This is the standing axle of a driven wheel with its motor inside the hub. Distances run outward from the tyre's inner side, in mm.

- Rim bearing, 15 bore: 8 to 17. Cover bearing, the same: 38 to 47.
- Stator carrier, bore 17, pressed on: 20 to 28.
- Rotating shaft seal for a 15 shaft: 0 to 7. Its lip relaxes to 14.6, and the axle enters through it, inner end first.
- Frame clamp: from -30 to -4, a channel 14.6 wide and 12 high.
- Rubber bush that seals the motor cable into an 8 mm bore: -32 to -24.

A 6 mm motor cable must come in from the frame side and reach the windings just outboard of the carrier. The tyre's middle, at 20, carries up to 700 N. The motor's reaction is 10 N m at the peak. The wheel runs in water and detergent. Yearly need: 1,000.

The cable has to pass the seal, the rim bearing and the carrier, so it goes through the axle: an 8 mm bore from the inner end, and a 12 x 5 mm slot whose last 7 mm open beyond the carrier.

I turn it from stainless 303, which machines freely and won't rust under the seal. A 19 mm collar from 17 to 20 locates the rim bearing on one side and the carrier on the other. The carrier's seat is 17.06 mm for a press fit. The bearing seats are 14.98 mm, so the rings slide on and are bonded.

The inner end is only 14.5 mm, with two milled flats 12 mm apart. It passes the seal's lip without touching it, and the flats hold the motor's torque in the clamp. Bending is worst at the clamp's edge: 700 × 24 / 230 mm³ = 73 MPa.

The model, in FreeCAD:

```python
"""Wheel axle."""

import FreeCAD as App
import Part
from FreeCAD import Vector

BASE_OUTER = 297
WHEEL_Y = 300
AXLE_D, AXLE_END, AXLE_BORE, AXLE_FLATS, AXLE_PORT = 15, -32, 8, 12, 29  # along the axle from the tyre's inner side
BEARING_W = 9
BEARING_AT = (8, 38)
CONE_SEAT, CONE_FLOAT = AXLE_D - 0.02, 0.4  # the standing rings slide on and are bonded where they come to lie
AXLE_STUB = 14.5
CARRIER_SEAT = 17
CARRIER_AT = 20


def slab(x0, x1, y0, y1, z0, z1):
    return Part.makeBox(x1 - x0, y1 - y0, z1 - z0, Vector(x0, y0, z0))


def turned(profile):
    """A solid of revolution about z from (radius, z) points."""
    points = [Vector(r, 0, z) for r, z in profile]
    face = Part.Face(Part.makePolygon(points + points[:1]))
    return face.revolve(Vector(0, 0, 0), Vector(0, 0, 1), 360)


def slot(z, length, width, depth):
    """An upright slot about height z, from the axle's middle towards +y."""
    r = width / 2
    z0, z1 = z - length / 2 + r, z + length / 2 - r
    a, b, c, d = Vector(-r, 0, z0), Vector(r, 0, z0), Vector(r, 0, z1), Vector(-r, 0, z1)
    wire = Part.Wire([
        Part.Arc(a, Vector(0, 0, z0 - r), b).toShape(),
        Part.LineSegment(b, c).toShape(),
        Part.Arc(c, Vector(0, 0, z1 + r), d).toShape(),
        Part.LineSegment(d, a).toShape(),
    ])
    return Part.Face(wire).extrude(Vector(0, depth, 0))


AXLE_TIP = BEARING_AT[1] + BEARING_W - 0.5
AXLE_SHOULDER = BEARING_AT[1] - CONE_FLOAT
AXLE_PROFILE = [(0, AXLE_END), (AXLE_STUB / 2 - 0.5, AXLE_END), (AXLE_STUB / 2, AXLE_END + 0.5), (AXLE_STUB / 2, -2), (CONE_SEAT / 2, -0.5), (CONE_SEAT / 2, BEARING_AT[0] + BEARING_W),
                (9.5, BEARING_AT[0] + BEARING_W), (9.5, CARRIER_AT), (CARRIER_SEAT / 2 + 0.03, CARRIER_AT), (CARRIER_SEAT / 2 + 0.03, AXLE_SHOULDER - 0.4), (CARRIER_SEAT / 2 - 0.4, AXLE_SHOULDER),
                (CONE_SEAT / 2, AXLE_SHOULDER), (CONE_SEAT / 2, AXLE_TIP - 0.5), (CONE_SEAT / 2 - 0.5, AXLE_TIP), (0, AXLE_TIP)]

axle = turned(AXLE_PROFILE)
axle = axle.cut(Part.makeCylinder(AXLE_BORE / 2, AXLE_PORT + 6 - AXLE_END, Vector(0, 0, AXLE_END)))  # way for the motor's lead
axle = axle.cut(slot(AXLE_PORT, 12, 5, 12))
for y in (AXLE_FLATS / 2, -AXLE_FLATS / 2 - 5):
    axle = axle.cut(slab(-10, 10, y, y + 5, AXLE_END, BASE_OUTER - WHEEL_Y))

result = axle.removeSplitter()
Part.show(result)
```
